This post is the front left corner of a cleanroom cabinet's welded frame. Datum: its outer, front, bottom corner; x inwards, y rearwards, z up; sizes in mm.

- Front rails end at x 110 and lie at y 0–50: z 0–50, 1288–1428 and 1683.5–1733.5. The roof rests at z 1733.5.
- A plate with a levelling foot is welded under the post's whole end, at z 0.
- Side rails start at y 80, x 30–80: z 0–50 and 1378–1428.
- A side skin takes M4 screws at y 50, z 66.75, 866.75 and 1666.75.
- On the front, a sensor bar 32 wide takes M4 at x 75, z 660 and 1270. Its plug, under 14 across, enters at z 1165.
- Cable bundles up to 20 thick pass through the rear side at x 60, z 110 and 1320. One leaves at the top.

A corner may carry half the machine, 5.6 kN. The post is seen, and wiped with alcohol. 20 a year.

The rails' ends set the outside at 110 × 80 and the length at 1733.5. Box tube isn't stocked in that size, so I fold two halves from 4 mm sheet of 304 stainless, weld them together lengthwise at y 40 and grind the seams flush. The steel welds to the rails and stands the alcohol. It is polished after welding.

The wall is 4 mm. Strength doesn't ask for it: the section is about 1400 mm², so 5.6 kN gives 4 MPa. The threads do: M4 has a pitch of 0.7, and 4 mm holds more than five turns, so skin and sensor need no inserts.

The outer corners have a radius of 10, which leaves the front flat up to x 100. The sensor bar ends at x 91 and lies fully on it. The front rails' ends don't: their front walls lie over the rounding, and stand 10 off the post at the face and 2 to 3 at the inside. So before polishing, a 3 mm filler rod is laid in that gap, which is then welded full and ground flush.

The tube serves as the cable duct. Two 25 mm holes in the rear face pass the bundles, a 14 mm hole in front takes the sensor's plug, and the open top lets the upper lead out.

CAD program (build123d, mm):

```python
"""Left corner post. The origin lies on the floor, under the middle of the cabinet's front; the brief's datum is at (-1210, 0, 110)."""

import math
from collections import namedtuple
from build123d import *

UP = (0, 0, 1)
DOWN = (0, 0, -1)
RIGHT = (1, 0, 0)
FRONT = (0, -1, 0)
BACK = (0, 1, 0)
CUT = Mode.SUBTRACT


def pm(half, middle=0):
    """The two places that lie half to each side of middle."""
    return (middle - half, middle + half)


def grid(*axes):
    """Every point with one of the given values on each axis."""
    xs, ys, zs = (a if isinstance(a, (tuple, list)) else (a,) for a in axes)
    return [(x, y, z) for x in xs for y in ys for z in zs]


def row(count, pitch, middle=0):
    return [middle + (k - (count - 1) / 2) * pitch for k in range(count)]


def seat(at, up=UP, along=None):
    """The place of a unit: its origin at `at`, its z along `up`, its x along `along`."""
    return Plane(at, x_dir=along or (BACK if abs(up[0]) > 0.9 else RIGHT), z_dir=up).location


def point(place, at):
    return tuple(round(v, 4) for v in (place * Pos(*at)).position)


def heading(place, way):
    return tuple(round(v, 6) for v in (place * Pos(*way)).position - place.position)


class Screws(namedtuple("Screws", "d length grip way heads kind", defaults=["Cap"])):
    """A pattern of like screws: thread, length, what they pass before the thread begins, the way they go in, and where their heads bear."""

    def on(self, *places):
        return self._replace(way=heading(places[0], self.way), heads=[point(p, h) for p in places for h in self.heads])

    @property
    def mouths(self):
        return [tuple(Vector(head) + Vector(self.way) * self.grip) for head in self.heads]


class Socket(namedtuple("Socket", "by size mouths out row", defaults=[None])):
    """Where a bought unit is connected: by what, each mouth's diameter and depth (or width, height and depth), their places, the way out, and the way the pins count."""

    def only(self, *numbers):
        return self._replace(mouths=[self.mouths[k - 1] for k in numbers])


SHEET = 1.5
Thread = namedtuple("Thread", "pitch clear coarse head key")
METRIC = {3: Thread(0.5, 3.4, 3.6, 5.5, 2.5), 4: Thread(0.7, 4.5, 4.8, 7, 3), 5: Thread(0.8, 5.5, 5.8, 8.5, 4), 6: Thread(1, 6.6, 7, 10, 5), 8: Thread(1.25, 9, 10, 13, 6),
          10: Thread(1.5, 11, 12, 16, 8), 12: Thread(1.75, 13.5, 14.5, 18, 10), 16: Thread(2, 17.5, 18.5, 24, 14)}
HALF_W = 1210
BASE_Z = 110
ROOF_Z = 1845
WALL = 3
TUBE_R = 5
TAP_WALL = 4
FRAME_TOP = ROOF_Z - SHEET
CORNER_X = 1100
CORNER_R = 10  # the gap that it leaves at the front rails' ends is welded full
FRONT_POST_YS = (0, 80)
LEAD_HOLE = 25
WAY_Z = 220
POST_WAY_X = 1150
IONIZER_WAY_Z = 1430
LEFT_PANELS = (((30, 670), (50, 645)), ((674, 1460), (700, 1440)))  # from and to, and their screws' rows
END_SENSOR, END_SENSOR_SIZE = seat((-1135, 0, 1075), FRONT), (32, 594, 30)
END_SENSOR_SCREWS = Screws(4, 10, 4, DOWN, grid(0, pm(END_SENSOR_SIZE[1] / 2 + 8), 4), "Button")


def left_screws(k):
    return Screws(4, 8, SHEET, RIGHT, grid(-HALF_W - SHEET, LEFT_PANELS[k][1], row(3, 800, (BASE_Z + FRAME_TOP) / 2)), "Button")


M8 = ("M8 4", (8, 7.5))
END_SOCKET = Socket(*M8, [(0, 200, 0)], DOWN, RIGHT)
SKETCH_PLANES = {"X": (Plane.YZ, RIGHT), "Y": (Plane.XZ, BACK), "Z": (Plane.XY, UP)}


def outline(corners):
    """A sketch face through corners (u, v) or (u, v, radius); a negative radius is a chamfer."""
    spots, stations = [Vector(*c[:2]) for c in corners], []
    for k, corner in enumerate(corners):
        here = spots[k]
        if len(corner) < 3 or not corner[2]:
            stations.append([here])
            continue
        back, on = (spots[k - 1] - here).normalized(), (spots[(k + 1) % len(spots)] - here).normalized()
        if corner[2] < 0:
            stations.append([here - back * corner[2], here - on * corner[2]])
            continue
        half = math.acos(back.dot(on)) / 2
        leg, rise = corner[2] / math.tan(half), corner[2] / math.sin(half) - corner[2]
        stations.append([here + back * leg, here + (back + on).normalized() * rise, here + on * leg])
    edges = []
    for station, following in zip(stations, stations[1:] + stations[:1]):
        if len(station) > 1:
            edges.append(Edge.make_three_point_arc(*station) if len(station) == 3 else Edge.make_line(*station))
        if (following[0] - station[-1]).length > 1e-6:
            edges.append(Edge.make_line(station[-1], following[0]))
    return Face(Wire(edges))


def rect(us, vs, radius=0):
    return [(us[0], vs[0], radius), (us[1], vs[0], radius), (us[1], vs[1], radius), (us[0], vs[1], radius)]


def pad(axis, sketch, span, mode=Mode.ADD):
    """Extrudes a sketch over span along an axis; its u and v are y, z for X; x, z for Y; x, y for Z."""
    plane, way = SKETCH_PLANES[axis]
    face = sketch if isinstance(sketch, Face) else outline(sketch)
    extrude(face.moved(Pos(Vector(way) * min(span)) * plane.location), abs(span[1] - span[0]), dir=way, mode=mode)


def boss(d, length, places, way=UP, mode=Mode.ADD):
    with Locations(*[seat(at, way) for at in places]):
        Cylinder(d / 2, length, align=(Align.CENTER, Align.CENTER, Align.MIN), mode=mode)


def bore(d, length, places, way=UP):
    boss(d, length, places, way, CUT)


def tapped_holes(screws, through=0):
    """Blind holes are tapped 1.5 pitches past the tip and drilled 2 further."""
    pitch = METRIC[screws.d].pitch
    depth = through or screws.length - screws.grip + 1.5 * pitch
    bore(screws.d, depth, screws.mouths, screws.way)
    if not through:
        bore(screws.d - pitch, depth + 2 * pitch, screws.mouths, screws.way)


def box_tube(axis, us, vs, span, radius=TUBE_R, wall=WALL):
    pad(axis, rect(us, vs, radius), span)
    pad(axis, rect((us[0] + wall, us[1] - wall), (vs[0] + wall, vs[1] - wall), radius - wall), span, CUT)


def left_post(inner, ys, lead_zs=(), radius=TUBE_R):
    with BuildPart() as post:
        box_tube("Z", (-HALF_W, -inner), ys, (BASE_Z, FRAME_TOP), radius, TAP_WALL)
        for k in range(len(LEFT_PANELS)):
            tapped_holes(left_screws(k), TAP_WALL)
        for z in lead_zs:  # for the cable bundles
            bore(LEAD_HOLE, TAP_WALL, [(-POST_WAY_X, ys[1], z)], FRONT)
    return post.part


with BuildPart() as post:
    add(left_post(CORNER_X, FRONT_POST_YS, (WAY_Z, IONIZER_WAY_Z), CORNER_R))
    bore(14, TAP_WALL, [point(END_SENSOR, *END_SOCKET.mouths)], BACK)
    tapped_holes(END_SENSOR_SCREWS.on(END_SENSOR), TAP_WALL)

result = post.part
```
